- A mobile robot's drive unit passes through an arch in the wall of its electronics bay. This part keeps dirt from entering round it.
- Datum: the drive axis at rest, and the wall's inner face.
- Arch: 94 mm wide, its top 61 mm above the axis, open at the bottom.
- Drive unit: an 82 mm square with 8 mm corner radii, ending 5 mm inside the wall; behind it comes an 80 mm square motor.
- Below: a sheet-metal pan. Its flat floor is 67 mm under the axis and 112 mm wide; its sides slope up from there.
- Motion: the unit rises and falls 13.6 mm and tilts 3° each way, all day.
- Fans keep the bay slightly above outside pressure.
- 1,000 a year.

The gap changes with every bump, so the seal has to move with the drive and give way at its foot. Soft foam does both. A steel-rule die cuts it from 10 mm sheet in one stroke, opening included.

The opening is the drive's own 82 mm square, and the collar is glued there, over the 4.5 mm of its thickness next to the wall. The other 5.5 mm stand 1 mm clear of the motor and get no glue. It runs 0.5 mm clear of the wall, so it does not rub flat against it.

The outline is set by the swing. The top stands 77 mm above the axis, 16 mm over the arch; a drop of 13.6 mm and about 2 mm from the tilt leave it just covered. The sides overlap by 9 mm, enough for the tilt. At the bottom the foot just stands on the pan, and the 26 mm of foam under the opening is squeezed to about 12 mm at full drop. Any rise opens a gap under the foot, 13.6 mm at full rise; the bay's pressure then blows outward through it.

The model, in CadQuery:

```python
"""Drive collar. Soft foam that rides on the gearbox and shuts the wall's arch from inside; its foot stands on the belly pan.
Drawn about the drive axis, with y up; z = 0 is the face toward the wall, 0.5 mm inside the wall's inner face, and +z leads into the bay."""

import cadquery as cq

PAN_Z = 33
PAN_FLAT = 56
COLLAR_T = 10
COLLAR_TOP = 177
WHEEL_D = 200
AXLE_Z = WHEEL_D / 2
MOTOR_W = 80
GEAR_SQUARE, GEAR_SQUARE_R = MOTOR_W + 2, 8

collar = (
    cq.Workplane("XY")
    .center(0, (PAN_Z + COLLAR_TOP) / 2 - AXLE_Z)
    .rect(2 * PAN_FLAT, COLLAR_TOP - PAN_Z)
    .extrude(COLLAR_T)
    .edges("|Z and <Y").fillet(3)
    .edges("|Z and >Y").fillet(12)
)

opening = (
    cq.Workplane("XY")
    .rect(GEAR_SQUARE, GEAR_SQUARE)
    .extrude(COLLAR_T)
    .edges("|Z").fillet(GEAR_SQUARE_R)
)

result = collar.cut(opening)
```
